Design the lower of two crossing blades for hand hedge shears, 100,000 a year. Origin: pivot axis on the sliding face. Tip toward −y, edge toward −x, mating blade on the −z side.

- Bolt: 8 mm square neck, corners R1.5, 2.4 mm long, which must not turn in this blade.
- Mating blade: flat heel sweeps a 30 mm radius. Shut, its edge runs from x = 15 at the pivot to x = 1 at y = −200. Its stop face lies on x = 0, y = 56 to 62, z about −5.
- Handle: capped end centred at (−29.8, 65.3, −8.3), axis splayed 8.5° toward −x and raised 15° toward −z. Cap slot 18.2 x 3.2 mm; beech bore 14, 11 and 9 mm, to depths of 30, 56 and 88 mm.

The hand closes with 150 N, 187 mm along the handle; 250 N must leave no bend. It cuts green stems, and owners sharpen it with a file.

One piece of 3 mm C45 makes blade, shank and tang: pressed, bent, hardened, then ground.

The bend starts 32 mm behind the pivot, clear of the mating heel's 30 mm sweep. Its 6 mm inside radius is twice the plate. An 8.2 mm square hole keys the bolt.

The hand is about 58 mm out of the blade's plane, so it twists the steel as well as bending it. Just ahead of the bend, 26 mm wide, bending gives about 100 MPa and twist 120 MPa at 150 N. Combined and scaled to 250 N that is some 380 MPa, too much for annealed plate. Hardening to 48 HRC therefore continues 100 mm behind the pivot, and a file still cuts the edge.

A lug on the centre line meets the mating stop. The edge curves to 2 mm past centre at the tip, so the tips overlap. A 13° bevel carries a 40° cutting facet.

The model shows the blade flat, as it lies pressed on its mate. Made flat, it would not press the edges together where they cross, and stems would fold between them. So it is made with a bow: free, its tip stands 1.5 mm toward −z, in one even arc from 15 to 185 mm ahead of the pivot. The blade is tempered clamped to a curved form, which sets the bow. The magnetic chuck pulls it flat for grinding, and the bow returns when it is let go.

The tang tapers from 18 to 10 mm, wider than the bore, so its edges bite. Three barbs a side resist pulling out.

The model, in CadQuery:

```python
"""Lower blade, drawn as it lies on its mate, with its bow pressed flat."""

from math import asin, degrees, radians, sqrt, tan
import cadquery as cq

PLATE = 3
FACE_STOCK = 0.1  # ground off the inner face
BLADE_T = PLATE - FACE_STOCK
BLADE_L = 200
EDGE_X, BACK_X = -15, 16  # the two sides at the pivot
TIP_EDGE_X, TIP_BACK_X = -2.2, 1.2
BACK_STRAIGHT = 120  # the back curves to the tip from here
BACK_R = ((BLADE_L - BACK_STRAIGHT) ** 2 + (BACK_X - TIP_BACK_X) ** 2) / (2 * (BACK_X - TIP_BACK_X))
NECK_Y = 14  # the shank leaves the edge side here
HEEL = [(BACK_X, 25), (0, 28.5)]
SCALLOP = [(-0.5, 35.5), (-6.5, 39), (-6.5, 50)]
LUG = [(0, 56.5), (0, 62.5)]  # the stop face, on the centre line of the closed shears
SHOULDER, SHOULDER_W = (-30, 66.5), 22  # where the shank meets the ferrule
SHANK_R = 110  # outer curve of the shank
SPLAY = 8.5  # of tang and handle from the centre line
TANG_W, TANG_L, TANG_STRAIGHT = 18, 85, 3  # parallel through the ferrule's slot, then tapered
TANG_END_W, TANG_POINT_W, TANG_POINT_L = 10, 7, 10
BARBS, BARB_L, BARB_H = (42, 54, 66), 5, 0.8  # so far from the ferrule's end; they stand proud of both edges
CORNER_R, SCALLOP_R, SMALL_R = 1.5, 4, 0.4
PIVOT_HOLE = 8.2  # round in the upper blade, square in the lower
LIFT, BEND_R, BEND_K = 15, 6, 0.43
BEND_L = radians(LIFT) * (BEND_R + BEND_K * PLATE)
LOWER_BEND = 32  # from the pivot, along the tang
EDGE_R = (BLADE_L**2 + (TIP_EDGE_X - EDGE_X) ** 2) / (2 * (TIP_EDGE_X - EDGE_X))
EDGE_STOCK = 0.2  # ground off the stamped edge
BEVEL_START, BEVEL_W, BEVEL_ANGLE = 20, 10, 13
BEVEL_FOOT = BEVEL_W - BLADE_T / tan(radians(BEVEL_ANGLE))
FACET_ANGLE = 40
BOW = 1.5  # the free blade's tip stands so far toward its mate (-z), so that the edges press wherever they cross; not drawn
BOW_START, BOW_END = 15, 185  # one even arc between these distances ahead of the pivot
SLOT_PLAY = 0.2
SEAT = CORNER_R - sqrt(CORNER_R**2 - (CORNER_R - SLOT_PLAY / 2) ** 2)  # the slot's ends seat on the tang's root radii, so far from the shoulders
ALONG_TANG = cq.Location((0, 0, 0), (0, 0, 1), SPLAY)
TANG = cq.Location((*SHOULDER, 0)) * ALONG_TANG


def blank_outline():
    """The outline that both blades share."""
    def both_sides(half):
        points = half + [(-x, y) for x, y in half[::-1]]
        return [(TANG * cq.Location((x, y, 0))).toTuple()[0][:2] for x, y in points]

    def flank(y, proud=0):
        return (TANG_W + (TANG_END_W - TANG_W) * (y - TANG_STRAIGHT) / (TANG_L - TANG_POINT_L - TANG_STRAIGHT)) / 2 + proud, y

    shoulder, root, point = (SHOULDER_W / 2, -SEAT), (TANG_W / 2, -SEAT), (TANG_POINT_W / 2, TANG_L)
    start, end = flank(TANG_STRAIGHT), flank(TANG_L - TANG_POINT_L)
    barbs = [corner for y in BARBS for corner in (flank(y), flank(y, BARB_H), flank(y + BARB_L))]
    tang = both_sides([shoulder, root, start, *barbs, end, point])
    edge_tip, back_tip = (TIP_EDGE_X, -BLADE_L), (TIP_BACK_X, -BLADE_L)
    wire = (
        cq.Workplane("XY")
        .moveTo(EDGE_X, NECK_Y)
        .lineTo(EDGE_X, 0)
        .tangentArcPoint(edge_tip, relative=False)
        .lineTo(*back_tip)
        .radiusArc((BACK_X, -BACK_STRAIGHT), -BACK_R)
        .polyline([*HEEL, *SCALLOP, *LUG, *tang], includeCurrent=True)
        .radiusArc((EDGE_X, NECK_Y), -SHANK_R)
        .close()
        .val()
    )
    outline = cq.Face.makeFromWires(wire)

    def corners(points):
        return [min(outline.Vertices(), key=lambda v: (v.Center() - cq.Vector(*p, 0)).Length) for p in points]

    outline = outline.fillet2D(SCALLOP_R, corners([*SCALLOP[1:], (EDGE_X, NECK_Y), *both_sides([start, end])]))
    outline = outline.fillet2D(CORNER_R, corners([edge_tip, back_tip, *HEEL, SCALLOP[0], *LUG, *both_sides([root, point])]))
    outline = outline.fillet2D(SMALL_R, corners(both_sides([shoulder, *barbs[::3]])))
    return outline


def fold(bend, length=BEND_L):
    """Where the bend takes the metal that lies so far past its start, toward the inner face."""
    axis_z = -FACE_STOCK - BEND_R
    return (
        ALONG_TANG
        * cq.Location((0, bend, axis_z), (1, 0, 0), -LIFT * length / BEND_L)
        * cq.Location((0, -bend - length, -axis_z))
        * cq.Location((0, 0, 0), (0, 0, 1), -SPLAY)
    )


bend = LOWER_BEND

square_hole = cq.Workplane("XY").rect(PIVOT_HOLE, PIVOT_HOLE).extrude(PLATE, both=True).edges("|Z").fillet(CORNER_R)
blank = (
    cq.Workplane(obj=cq.Solid.extrudeLinear(blank_outline(), cq.Vector(0, 0, PLATE)))
    .translate((0, 0, -FACE_STOCK))
    .cut(square_hole)
)

across = cq.Plane(ALONG_TANG * cq.Location((0, bend, 0), (1, 0, 0), -90))
blade_part = blank.cut(cq.Workplane(across).rect(2 * BLADE_L, 2 * BLADE_L).extrude(BLADE_L))
bend_sections = [
    cq.Workplane(across, obj=blank.val()).section(s).wires().val().moved(fold(bend, s))
    for s in (0, BEND_L / 2, BEND_L)
]
shank = blank.intersect(
    cq.Workplane(across).workplane(offset=BEND_L).rect(2 * BLADE_L, 2 * BLADE_L).extrude(BLADE_L)
)
blade = (
    blade_part
    .union(cq.Workplane(obj=cq.Solid.makeLoft(bend_sections)))
    .union(cq.Workplane(obj=shank.val().moved(fold(bend))))
)

# ground inner face: the wheel stops before the bend
blade = blade.cut(
    cq.Workplane(cq.Plane(ALONG_TANG))
    .center(0, bend - BLADE_L)
    .rect(BLADE_L, 2 * BLADE_L)
    .extrude(-PLATE)
)

# bevel and facet, swung about the centre of the edge
centre = cq.Location((EDGE_X + EDGE_R, 0, 0), (0, 0, 1), degrees(asin(BEVEL_START / EDGE_R)))
for angle, foot in ((BEVEL_ANGLE, BEVEL_FOOT), (FACET_ANGLE, EDGE_STOCK)):
    low, high = (foot + z / tan(radians(angle)) - EDGE_R for z in (-PLATE, PLATE))
    blade = blade.cut(
        cq.Workplane(cq.Plane(centre * cq.Location((0, 0, 0), (1, 0, 0), 90)))
        .polyline([(low, -PLATE), (high, PLATE), (low, PLATE)])
        .close()
        .revolve(degrees(BLADE_L / EDGE_R), (0, 0, 0), (0, 1, 0))
    )

result = blade
```
